A pool robot's panel shows 19 lights through a smoked lens. This part keeps each light to its own symbol. One a robot, 30,000 a year; dry inside the sealed panel.

Datum: centre of the circuit board's upper face, mm.

- The lens lies 6.4 above the board. Room between its walls: 171 × 22.
- Icons, 11 high: x −66, −41, −20 and 3, each 11 wide; x 46, 18 wide; x 66, 11 wide.
- The first four are touch keys. On each, a foam frame 10.6 square stands on the board and must reach the lens.
- Dots: columns at x −49.5 and −5.5, three in each, 4 apart.
- A seven-segment digit at x 24: bars at y 0 and ±5.2, uprights at x ±3.3 from its centre, y ±2.6.
- Two lens bosses, Ø5, come down to the board at x ±79.

Light leaks sideways, so every symbol gets a well of its own that runs the full 6.4 mm from board to lens. Black ABS stops the light and moulds well in thin walls.

A plate of 168 × 16.6 mm, 1.3 mm thick, lies under the lens and joins the wells. Below it only the wells' walls reach the board, which leaves the rest of the board free for components. Walls are 1.3 mm round the icons, 1.2 mm between dots and about 1 mm between the digit's segments, where there is no room for more. The dots share a block with the key beside them, because two separate walls would not fit between.

The key wells are 11 mm square, so the foam frames pass with 0.2 mm a side at the lens and a little less at the board. Two holes of 5.4 mm fit over the lens's bosses and locate the part, so it needs no screws. The wells taper by 0.55° toward the board so that the mould's pins draw out.

The part in FreeCAD (millimetres):

```python
"""Light box. Stands on the panel board and gives each light a well of its own up to the lens, whose bosses locate it.."""

import math
import FreeCAD as App
import Part
from FreeCAD import Vector

DRAFT = 0.7
SIDES = (1, -1)
DECK_Z = 160
PANEL_BOARD, PANEL_BOARD_Z, PANEL_BOARD_SCREWS = (168, 20), 152, (-79, 79)
KEY_XS, ICON, STATUS_ICONS, DOT_XS, DOT_PITCH, DIGIT_X = (-66, -41, -20, 3), 11, ((46, 18), (66, 11)), (-49.5, -5.5), 4, 24
DOTS = tuple((x, k * DOT_PITCH) for x in DOT_XS for k in (-1, 0, 1))
SEGMENTS = (*((DIGIT_X, k * 5.2, 0) for k in (-1, 0, 1)), *((DIGIT_X + a * 3.3, b * 2.6, 90) for a in SIDES for b in SIDES))
LIGHT_ROOM, LIGHT_WALL = DECK_Z - PANEL_BOARD_Z - 1.6, 1.3


def slope(degrees):
    return math.tan(math.radians(degrees))


def oblong(length, width, r, x, y, z):
    """A closed wire, its corners rounded to r."""
    a, b = length / 2 - r, width / 2 - r
    points = [Vector(x + i * a, y + j * b, z) for i, j in ((1, 1), (-1, 1), (-1, -1), (1, -1))]
    if not r:
        return Part.makePolygon(points + points[:1])
    arcs = [Part.makeCircle(r, p, Vector(0, 0, 1), 90 * k, 90 * k + 90) for k, p in enumerate(points)]
    edges = []
    for arc, following in zip(arcs, arcs[1:] + arcs[:1]):
        edges += [arc, Part.makeLine(arc.Vertexes[-1].Point, following.Vertexes[0].Point)]
    return Part.Wire(edges)


def prism(length, width, r, x, y, z0, z1, draft=DRAFT):
    """The oblong at z0, narrowing toward z1."""
    inset = abs(z1 - z0) * slope(draft)
    end = oblong(length - 2 * inset, width - 2 * inset, r - inset if r else 0, x, y, z1)
    return Part.makeLoft([oblong(length, width, r, x, y, z0), end], True, True)


def peg(x, y, z0, z1, d, draft=DRAFT):
    """A boss or a core pin, d across at z0, narrowing toward z1."""
    height = abs(z1 - z0)
    return Part.makeCone(d / 2, d / 2 - height * slope(draft), height, Vector(x, y, z0), Vector(0, 0, z1 - z0))


def light_windows():
    """Length, width, corner radius, x and y of each window."""
    icons = [(width, ICON, 0.8, x, 0) for x, width in (*((x, ICON) for x in KEY_XS), *STATUS_ICONS)]
    return icons + [(1.9, 2.8, 0, x, y) for x, y in DOTS] + [(*((1.6, 3) if turn else (3, 1.6)), 0, x, y) for x, y, turn in SEGMENTS]


wall = 2 * LIGHT_WALL
groups = [(x, ICON) for x in KEY_XS if x - 8.5 not in DOT_XS] + [(x + 6.75, ICON + 3.5) for x in DOT_XS] + list(STATUS_ICONS)

box = prism(PANEL_BOARD[0], 16.6, 2, 0, 0, LIGHT_ROOM - LIGHT_WALL, LIGHT_ROOM)
wells = [prism(width + wall, ICON + wall, 1, x, 0, LIGHT_ROOM - LIGHT_WALL, 0) for x, width in groups]
wells.append(prism(8.2 + wall, 12 + wall, 1, DIGIT_X, 0, LIGHT_ROOM - LIGHT_WALL, 0))
box = box.multiFuse(wells).removeSplitter()
box = box.cut([prism(*window, LIGHT_ROOM, 0, 0.55) for window in light_windows()])
box = box.cut([peg(x, 0, LIGHT_ROOM, 0, 5.4) for x in PANEL_BOARD_SCREWS])

result = box
Part.show(result)
```
